The electronics of a sealed, unventilated robot hull need a carrier that also spreads their heat, can be fitted with everything on it, and goes in through a 268 x 308 mm opening; 100 a year. Measured forward from its rear pair of M5 screws and sideways from the middle, the second pair is at 130 mm, both pairs are at ±141 on ledges that reach in to ±132, a bulkhead stands at 160, with a window 318 mm wide through which the fitted shelf slides back from the opening, and switch bodies hang down at -100. It carries a 140 mm square motor driver (M4 on a 128 mm square), a converter of 64 x 50 mm (two M4, 76 apart), a resistor (two M4, 40 apart), a board of 84 x 54 mm on posts (76 x 46) and a taped-on receiver, while motor leads of 4 to 10 mm rise from below between 50 and 90 mm, at ±115.

With no air coming in, the driver's heat must spread through the carrier. That rules out thin steel, so the shelf is a flat 3 mm plate of aluminium 5052, left bare and laser-cut. It measures 233 x 300 mm, which passes the opening with 4 mm at each side and the window with 9, and ends clear of the bulkhead and the switches.

The driver sits in the middle, 53 mm ahead of the rear screws. Converter, resistor, receiver and board share the strip behind and beside it. Two slots of 66 x 26 mm, centred at 70 mm and ±115, bring each motor's leads up beside the driver. The 10 mm power lead bends toward the driver less than 4 mm from a cut edge, where shaking would chafe it if that edge were bare. So in both slots, the long edge nearest the driver gets push-on rubber edging for 3 mm sheet, fitted on the bench before the leads go in. Each strip is 60 mm long, has no metal core, so that it follows the end's 13 mm radius, and is glued on. It runs on round the front end as far as the tip, because the power lead rises just where that edge starts to curve, and stops there, because the ledge begins 4 mm beyond the slot's outer edge.

Eight 5.4 mm holes take M4 clinch nuts and four of 4.2 mm take the board's pressed posts. So every module but the taped receiver is screwed on from above on the bench, and the finished shelf is held by four screws.

The part in OpenSCAD (millimetres):

```openscad
// Shelf. Carries and cools the electronics; the motors' leads come up through its two slots.
//
// x is forward and counts from the robot's own origin, so the rear M5 screws lie at x = -275; y is to the left, and the underside is at z = 0.

$fn = 96;

RIGHT = -1;
LEFT = 1;
CLEAR_M5 = 5.5;
CLINCH_M4 = 5.4;  // hole for a self-clinching nut
SPROCKET = [-385, 137];
MOTOR_Y = 115;
MOTOR_PLUG_HALL = 97;
GEARBOX_NOSE = 83;
SHELF_X = [-353, -120];
SHELF_W = 300;
SHELF_T = 3;
SHELF_HOLES = [for (x = [-275, -145], y = [-141, 141]) [x, y]];
DRIVER_AT = [-222, 0];
DRIVER_HOLES = [for (x = [-64, 64], y = [-64, 64]) [x, y]];
CONVERTER_AT = [-307, 103];
CONVERTER_HOLES = [[-38, 0], [38, 0]];
PRECHARGE_AT = [-322, 22];
PRECHARGE_HOLES = [[-20, 0], [20, 0]];
BOARD_AT = [-308, -103];
BOARD_HOLES = [for (x = [-38, 38], y = [-23, 23]) [x, y]];

MOTOR_X = SPROCKET[0] + GEARBOX_NOSE;
MODULE_HOLES = concat(
    around(DRIVER_AT, DRIVER_HOLES),
    around(CONVERTER_AT, CONVERTER_HOLES),
    around(PRECHARGE_AT, PRECHARGE_HOLES)
);
POST_HOLE = 4.2;

function around(spot, offsets) = [for (o = offsets) spot + o];

// A rounded rectangle between two values of x.
module span(ends, width, radius) {
    translate([(ends[0] + ends[1]) / 2, 0])
        offset(r = radius)
            square([ends[1] - ends[0] - 2 * radius, width - 2 * radius], center = true);
}

module circles(spots, d) {
    for (spot = spots)
        translate(spot)
            circle(d = d);
}

module slot(length, width) {
    hull()
        for (end = [-1, 1])
            translate([end * (length - width) / 2, 0])
                circle(d = width);
}

linear_extrude(height = SHELF_T)
    difference() {
        span(SHELF_X, SHELF_W, 6);
        for (side = [RIGHT, LEFT])
            translate([MOTOR_X + MOTOR_PLUG_HALL, side * MOTOR_Y])
                slot(66, 26);  // rubber edging goes on the long edge nearest the driver, and round the front end to its tip
        circles(SHELF_HOLES, CLEAR_M5);
        circles(MODULE_HOLES, CLINCH_M4);
        circles(around(BOARD_AT, BOARD_HOLES), POST_HOLE);
    }
```
